In a glove that opens and closes a weak hand, this piece holds a fingertip against the actuated cloth on the finger's back. The finger is 18 mm thick, rounds off to a tip 25 mm beyond its last joint (20.5 mm on the index finger, and about 45 mm on the little finger, whose last actuated joint is the middle one), and lies against the underside of a back panel 25 mm wide, to whose edge it is joined; that panel ends 31 mm beyond the joint, or 26.7 mm on the index finger. The joint bends by up to 55 degrees, on the little finger by 80. When the hand is opened, the actuator lifts the fingertip with up to 0.13 N m about the last joint, which is about 7 N at the pad, 18 mm out, or 10 N at the index finger's, 13.5 mm out, and the patient's damp skin must not be rubbed; 120,000 are needed a year, all alike for the four fingers.

I make it a half shell, open toward the back panel, which closes it once joined, and at the rear, where a limp finger is slid in. The cloth is jersey-faced neoprene, 1.5 mm thick, heat formed over a form of the finger pad. A flat piece would have to be gathered round the tip, and the gathers would press on the pad.

Inside it is 22 mm wide and 18.5 mm deep, which gives an 18 mm finger 2 mm at each side and 0.5 mm in depth: loose enough to enter, close enough to lift without delay. It is 33.5 mm long outside at the rim, so its inner end stands about 4.6 mm past the fingertip, under the index finger's shorter panel too. The little finger is the exception: it is about 15 mm too long to lie straight in this pocket, and needs a longer panel and pocket of its own. The edges along the pad are rounded by 12 mm. The pull of 10 N at most spreads over two side walls, whose shortest line, at the pad, is 33.5 - 13 = 20.5 mm long: 10 / (2 x 20.5 x 1.5) = 0.16 MPa, so comfort sets the thickness, not strength.

A square mouth lies about 2.5 mm behind the last joint, and 6.8 mm on the index finger, all the way down to the pad, so a bending finger folds the cloth into its crease, where it rubs. I therefore cut the mouth aslant, from there at the rim to 13 mm further forward at the pad. The pad's wall then begins 6.2 mm ahead of the index finger's joint, and the crease at 55 degrees needs 11 x tan 27.5° = 5.7 mm; on the little finger it begins 10.5 mm ahead, and 80 degrees need 11 x tan 40° = 9.2 mm. Level with the joint, 9 mm below the rim, the side walls still begin about 1 mm behind the index finger's, but there they have 2 mm of room beside the finger.

CAD program (CadQuery, mm):

```python
"""Fingertip pocket."""

import cadquery as cq

CLOTH = 1.5
FINGER_W = 25
POCKET_DEPTH = 20
POCKET_L = 33.5
MOUTH_SLANT = 13  # the mouth lies so much further forward at the pad than at the rim, clear of the bent joint's crease


def round_ended(end, width):
    return (
        cq.Workplane("XY")
        .moveTo(0, -width / 2)
        .lineTo(end - width / 2, -width / 2)
        .threePointArc((end, 0), (end - width / 2, width / 2))
        .lineTo(0, width / 2)
        .close()
    )


def pocket_form(inset):
    """The pad side of a fingertip: its mouth at x = 0, its rim at z = 0. Z points from the back panel to the pad, so it lies upside down here."""
    half = FINGER_W / 2 - inset
    return (
        round_ended(POCKET_L - inset, 2 * half)
        .extrude(POCKET_DEPTH - inset)
        .faces(">Z")
        .edges("not <X")
        .fillet(half - 0.5)
    )


mouth = (
    cq.Workplane("XZ")
    .polyline([
        (-MOUTH_SLANT, -POCKET_DEPTH),
        (2 * MOUTH_SLANT, 2 * POCKET_DEPTH),
        (-MOUTH_SLANT, 2 * POCKET_DEPTH),
    ])
    .close()
    .extrude(FINGER_W, both=True)
)

result = pocket_form(0).cut(pocket_form(CLOTH)).cut(mouth)
```
